- Carries a 190 g laser scanner that must be trimmed level, by about a degree each way, after assembly.
- Scanner: round base 60 mm across, standing on this part, with three M3 threads in its underside on a 22 mm radius, at 30, 150 and 270 degrees.
- Hung from: a deck 18 mm above the scanner's seat. Three M4 screws come down from it through soft bushes, on a 45 mm radius about the same centre, at 90, 210 and 330 degrees. They are turned from above; nobody can hold a nut below.
- Indoor robot, small jolts.
- 3,000 a year.

Three screws define a plane, so the mount is a triangle: one flat piece of 2 mm steel, laser cut, with no bends to spoil its flatness.

M4 clinch nuts are pressed in at the three levelling points, because the screws are turned from above. The nuts' triangle is 67.5 mm high, so one turn of one screw, 0.7 mm, tilts the scanner by 0.6 degrees. A degree takes less than two turns.

The corners are rounded to 8 mm about the nuts, which leaves even metal round each pressed hole. The middle of each side lies 30.5 mm from the centre, just outside the edge of the scanner's 60 mm base, so the base is fully supported. The scanner's three clearance holes lie toward the middles of the sides, away from the nuts. At 190 g strength doesn't matter; 2 mm gives the clinch nuts enough to grip. Zinc plating finishes it.

The part in CadQuery (millimetres):

```python
"""Laser mount."""

import math
import cadquery as cq

CLEAR = {3: 3.4, 4: 4.5, 5: 5.5, 6: 6.6, 8: 9, 10: 11}  # clearance holes, ISO 273
CLINCH_HOLE = {3: 4.2, 4: 5.4}
SHEET_T = 2
LEVEL_R = 45
LIDAR_SCREW_R = 22


def around(radius, first, count=3):
    return [(radius * math.cos(math.radians(first + 360 * k / count)), radius * math.sin(math.radians(first + 360 * k / count))) for k in range(count)]


LIDAR_SCREWS = around(LIDAR_SCREW_R, 30)

mount = (
    cq.Workplane("XY")
    .polyline(around(LEVEL_R + 16, 90))
    .close()
    .extrude(-SHEET_T)
    .edges("|Z")
    .fillet(8)
    .faces(">Z")
    .workplane(origin=(0, 0, 0))
    .pushPoints(around(LEVEL_R, 90))
    .hole(CLINCH_HOLE[4])
    .pushPoints(LIDAR_SCREWS)
    .hole(CLEAR[3])
)

result = mount
```
